A lineman turns this part with a hook on a pole to close a grounding clamp on a conductor.

- Hook: needs a ring 27 to 36 mm outside and 13 to 17 inside.
- Clamp: aluminium boss 27.5 mm long, tapped 5/8-8 Acme, with a bore of 12.8 inside the thread. The part is run in from below, tip first.
- Jaw: socket 12.7 mm across and 19 deep from the jaw's underside. A 3.5 mm pin crosses it 6.8 off the axis, 12.5 above that underside, and must keep the jaw on the tip while letting the tip turn.
- The jaw's underside travels from 27.5 to 88.9 mm above the boss's lower face, with at least 22 mm of thread engaged throughout.
- 27 Nm on the ring, giving 10 kN at the tip.
- Outdoors, gritty, seldom cleaned. 6,000 a year.

Ring and shank in one forging leave no weld to crack under 27 Nm. Aluminium bronze yields at about 350 MPa and runs well in an aluminium thread. After forging, the shank is turned and threaded.

The ring is 34 outside and 17 inside, so its bar is 8.5 thick. The thread is 96 long: with the jaw fully up it still reaches about 8 mm below the boss. Between thread and ring the neck is 12 mm, just under the thread's root, and sees 80 MPa in torsion.

The tip is 12 mm with a 12.6 head, small enough to pass the tapped boss and a close fit in the socket. Under the head a groove 9.8 across and 5 wide clears the pin by 0.15, while the head overlaps it by 1.25. The groove is the weakest section for thrust, at 10 kN over 75 mm² or 133 MPa, and its corners are rounded to 1.5.

CAD program (build123d, mm):

```python
"""Eye screw."""

from math import radians, tan
from build123d import *

SCREW_D, ROOT_D, LEAD, FLANK, ROOT_W = 15.875, 12.15, 3.175, 14.5, 1.1  # 5/8-8 Acme 2G, ASME B1.5; the clamp's boss is tapped 0.5 over SCREW_D
THREAD_TOP, THREAD_END, NECK_D = -0.5, -96.5, 12
EYE_Z, EYE_OUT, EYE_IN = -117, 34, 17  # for a hot stick's hook, ASTM F855 type I
TIP_D, TIP_L, GROOVE_D, GROOVE_W, GROOVE_R = 12, 19, 9.8, 5, 1.5  # the greased tip takes the thrust, 10 kN at 27 Nm and friction 0.2
HEAD_D = 12.6  # the tip's head passes through the tapped boss, and bears on the pin at the open stop
PIN_AT = (-6.8, 12.5)


def slope(angle):
    return tan(radians(angle))


def turned(*profile):
    """A round body through (radius, z) points."""
    with BuildPart() as body:
        with BuildSketch(Plane.XZ):
            Polygon(*profile, align=None)
        revolve(axis=Axis.Z)
    return body.part


def screw_eye():
    with BuildPart() as eye:
        with Locations((0, 0, EYE_Z)):
            Torus((EYE_OUT + EYE_IN) / 4, (EYE_OUT - EYE_IN) / 4, rotation=(90, 0, 0))
        ring = EYE_Z + (EYE_OUT + EYE_IN) / 4
        with BuildSketch(Plane.XZ) as neck:
            Polygon((0, ring - 2), (3, ring - 2), (NECK_D / 2, ring + 2), (NECK_D / 2, THREAD_END), (0, THREAD_END), align=None)
            fillet(neck.vertices().group_by(Axis.X)[-1].sort_by(Axis.Y)[0], 5)
        revolve(axis=Axis.Z)
    return eye.part


def screw_profile():
    head, tip, crest = HEAD_D / 2, TIP_D / 2, SCREW_D / 2
    return [(head - 0.3, TIP_L), (head, TIP_L - 0.3), (head, PIN_AT[1]), (tip, PIN_AT[1]),
            (tip, THREAD_TOP), (crest, THREAD_TOP - 1.5), (crest, THREAD_END + 1), (NECK_D / 2, THREAD_END)]


depth, start = (SCREW_D - ROOT_D) / 2 + 0.3, THREAD_TOP + LEAD / 2
with BuildPart() as one_turn:
    with BuildSketch(Plane.XZ):
        with Locations((ROOT_D / 2 + depth / 2, 0)):
            Trapezoid(ROOT_W + 2 * depth * slope(FLANK), depth, 90 - FLANK, rotation=90)
    sweep(path=Edge.make_helix(LEAD, LEAD, ROOT_D / 2), is_frenet=True)
with BuildPart() as screw:
    add(turned((0, TIP_L), *screw_profile(), (0, THREAD_END)))
    with BuildSketch(Plane.XZ):
        with Locations((GROOVE_D / 2 + GROOVE_R, PIN_AT[1])):
            SlotOverall(GROOVE_W, 2 * GROOVE_R, rotation=90)
    revolve(axis=Axis.Z, mode=Mode.SUBTRACT)
    for turn in range(1, round((start - THREAD_END) / LEAD) + 2):
        add(Pos(Z=start - turn * LEAD) * one_turn.part, mode=Mode.SUBTRACT, clean=False)
    add(screw_eye(), clean=False)

result = screw.part
```
